Air must not slip under our condenser, and rain that blows in through its exhaust grille must not run onto the compressor's electrical terminal below. One part under the coil should see to both.

Positions are x from the case's middle, y outwards from the inner face, z up from the flange's edge.

The fins span x ±175 and y 149.2 to 193.2, with their lower edge at z 477.2. End plates stand at x ±175, with 4 mm rivets at y 159.2 and 181.2, z 468. On the outdoor side, the cover's inner face is at y 199. It carries 4 mm foam from z 464 to 476, which wants 30% squeeze.

Fan air rises between the partition at y 100 and the fins, so keep at least 40 mm open there. The terminal lies within x -113 to -64, y 123 to 180. A pressure switch reaches up to z 453.5.

It lives in wet outdoor air. 3,000 a year.

The part is an air stop and a gutter in one. I punch and fold it from 1.0 mm galvanised steel, which stands the wet bay.

Its floor lies at z 476, 1.2 mm under the fins, so little air passes below them. The outdoor edge turns down 14 mm with its face at y 196.2, which squeezes the foam from 4 to 2.8 mm. The ends also turn down 14 mm and take the rivets to the end plates.

On the compressor's side a lip rises 7 mm above the floor. Without it, rain would run off that edge. The lip's far face is at y 146.2, which leaves 46 mm for the rising air.

The caught water leaves through two lanced slots, each 17 x 4 mm, at x -138 and x -18. They open on both sides of the terminal, 16 mm clear of it at the nearer one. The lanced straps hang 3 mm below the floor, well above the pressure switch.

The part in FreeCAD (millimetres):

```python
"""Condenser sill. Closes the condenser's underside. Its lip makes a gutter: rain leaves by the lanced slots, clear of the compressor's terminal.

Drawn upside down: z runs down from the floor's upper face (z 476 in the case), y runs indoors from the fins' outdoor face (y 193.2), and x is the case's."""

import FreeCAD as App
import Part
from FreeCAD import Vector

SHEET = 1.0
RIVET_HOLE = 4.1
SUPPLY_AT = (8, 332.5)
RIB_DEPTH = 0.8
BRIDGE_LENGTH, BRIDGE_WIDTH, BRIDGE_HEIGHT = 17, 4, 3
COIL_SEAL = 4
FOAM_SQUEEZE = 0.3
COIL_DEPTH = 44
FIN_PITCH = 2
PACK_FINS = 25
PACKS = 7
COIL_LENGTH = PACKS * PACK_FINS * FIN_PITCH
COIL_LIP = 3
COIL_RIM = 14
GUTTER_LIP = 7
EVAPORATOR_LIP = SHEET + COIL_SEAL * (1 - FOAM_SQUEEZE)
PAN_FRONT, CATCH_GAP = EVAPORATOR_LIP + RIB_DEPTH, 6  # these place the evaporator; here they only set the slots' y
EVAPORATOR_AT = (SUPPLY_AT[0] - COIL_LENGTH / 2, PAN_FRONT + SHEET + CATCH_GAP, SUPPLY_AT[1])
COVER_RIVET_Y = (12, 34)
COVER_RIVET_Z = 8
PROBE_LANE = 25
COVER_TIE_X = (-138, -18)
RIGHT = Vector(1, 0, 0)
OUTDOORS = Vector(0, 1, 0)  # named for the case; in this drawing it points indoors

# each rivet's place, and the way out of the work
COVER_RIVETS = [(Vector(s * (COIL_LENGTH / 2 + SHEET), y, COVER_RIVET_Z), RIGHT * s) for s in (-1, 1) for y in COVER_RIVET_Y]
COVER_TIES = [Vector(x, PROBE_LANE - EVAPORATOR_AT[1], SHEET) for x in COVER_TIE_X]


def folded(face, normal, t=SHEET):
    """The section of a sheet with square folds. The points run along one face, with the metal on their left, seen against the normal."""
    ways = [(b - a).normalize() for a, b in zip(face, face[1:])]
    lefts = [normal.cross(w) for w in ways]
    other = [p + (a + b) * (t / (1 + a.dot(b))) for p, a, b in zip(face, lefts[:1] + lefts, lefts + lefts[-1:])]
    bends = [2 * t if a.cross(b).dot(normal) > 0 else t for a, b in zip(ways, ways[1:])]
    outline = face + other[::-1]
    radii = [0] + bends + [0, 0] + [3 * t - r for r in reversed(bends)] + [0]
    edges = []
    last = outline[-1]
    for k, (corner, radius) in enumerate(zip(outline, radii)):
        following = outline[(k + 1) % len(outline)]
        start = corner + (outline[k - 1] - corner).normalize() * radius
        end = corner + (following - corner).normalize() * radius
        edges.append(Part.LineSegment(last, start).toShape())
        if radius:
            centre = start + end - corner
            middle = centre + (corner - centre).normalize() * radius
            edges.append(Part.Arc(start, middle, end).toShape())
        last = end
    return Part.Face(Part.Wire(edges))


def fold_x(points, x0, x1, t=SHEET):
    """A folded sheet of section (y, z) from x0 to x1."""
    return folded([Vector(x0, y, z) for y, z in points], RIGHT, t).extrude(RIGHT * (x1 - x0))


def fold_y(points, y0, y1, t=SHEET):
    """A folded sheet of section (x, z) from y0 to y1."""
    return folded([Vector(x, y0, z) for x, z in points], OUTDOORS * -1, t).extrude(OUTDOORS * (y1 - y0))


def pierce(shape, places, d, reach=3):
    return shape.cut([Part.makeCylinder(d / 2, reach, at, facing * -1) for at, facing in places])


def raise_bridge(shape, place, t=SHEET):  # straight ramps, as the turret's tool forms them
    """A lanced bridge along x of this place: its strap stands off the slot, and water leaves at both sides of it."""
    end, crest = BRIDGE_LENGTH / 2, BRIDGE_LENGTH / 2 - BRIDGE_HEIGHT
    arch = [(-end, 0), (-crest, BRIDGE_HEIGHT), (crest, BRIDGE_HEIGHT), (end, 0)]
    slot = Part.makeBox(BRIDGE_LENGTH, BRIDGE_WIDTH, t, place + Vector(-end, -BRIDGE_WIDTH / 2, -t))
    section = [(x, z - t) for x, z in arch] + arch[::-1]
    points = [place + Vector(x, -BRIDGE_WIDTH / 2, z) for x, z in section]
    band = Part.Face(Part.makePolygon(points + points[:1])).extrude(OUTDOORS * BRIDGE_WIDTH)
    return shape.cut(slot).fuse(band).removeSplitter()


reach = COIL_LIP

half, lip = COIL_LENGTH / 2, COIL_DEPTH + 2 * SHEET
cover = fold_y([(-half, COIL_RIM), (-half, 0), (half, 0), (half, COIL_RIM)], 2 * SHEET - reach, COIL_DEPTH)
cover = cover.fuse(
    fold_x([(-reach, COIL_RIM), (-reach, 0), (lip, 0), (lip, -GUTTER_LIP)], 2 * SHEET - half, half - 2 * SHEET)
).removeSplitter()
cover = pierce(cover, COVER_RIVETS, RIVET_HOLE)
for place in COVER_TIES:
    cover = raise_bridge(cover, place)

result = cover
Part.show(result)
```
